The connector box at the back of a robot's base has a service window, 126 mm wide and 84 high, which this part closes against dust and oil mist. It also carries the encoder backup, so that cells and board come out with it. Measured from the window's centre, the box has six M5 threads at x = −73, 0 and 73, y = ±50, in a flat face at least 166 mm wide and 124 high, with a gasket between. On the inside, a clip with two lithium cells takes M3 screws at (−55, 0) and (−1, 0), and a 44 × 70 mm circuit board stands on four press-in standoffs with 4.2 mm shanks at x = 16 and 52, y = ±31. The load is under 0.2 kg. 300 are needed a year.

The panel has to seal a window and act as a small mounting plate, so one flat sheet does both. I cut it by laser from mild steel, 3 mm thick: that gives the M3 threads for the cell clip six turns, so no nuts are needed behind them.

The outline is 164 × 118 mm. It overlaps the window by 19 mm at the sides and 17 mm above and below, enough for a gasket and the screws, and stays inside the edge of the box face all round. The corners are rounded to 4 mm.

Six 5.5 mm holes clear the M5 screws. Four 4.2 mm holes take the pressed standoffs. Clip and board both lie inside the window's outline, so the whole group passes through when the panel is drawn off.

CAD program (CadQuery, mm):

```python
"""Box panel."""

import cadquery as cq

CLEAR = {3: 3.4, 4: 4.5, 5: 5.5, 6: 6.6, 8: 9, 10: 11, 12: 13.5, 14: 15.5}
PANEL_T, PANEL_W, PANEL_H = 3, 164, 118
CELL_AT = (-28, 0)
HOLDER_SPAN = 27
BOARD_AT = (34, 0)
BOARD_HOLES = (18, 31)
STANDOFF_D = 4.2


def corners(x, y, at=(0, 0)):
    return [(at[0] + i * x, at[1] + j * y) for i, j in ((1, 1), (-1, 1), (-1, -1), (1, -1))]


PANEL_SPOTS = [(y, z) for y in (-73, 0, 73) for z in (-50, 50)]
HOLDER_TAPS = [(CELL_AT[0] + side * HOLDER_SPAN, CELL_AT[1]) for side in (1, -1)]
STANDOFF_HOLES = corners(*BOARD_HOLES, BOARD_AT)

panel = (
    cq.Workplane("XY")
    .box(PANEL_W, PANEL_H, PANEL_T, centered=(True, True, False))
    .edges("|Z")
    .fillet(4)
    .faces(">Z")
    .workplane(origin=(0, 0, PANEL_T))
    .tag("top")
    .pushPoints(PANEL_SPOTS)
    .hole(CLEAR[5])
    .workplaneFromTagged("top")
    .pushPoints(HOLDER_TAPS)
    .hole(3)
    .workplaneFromTagged("top")
    .pushPoints(STANDOFF_HOLES)
    .hole(STANDOFF_D)
)

result = panel
```
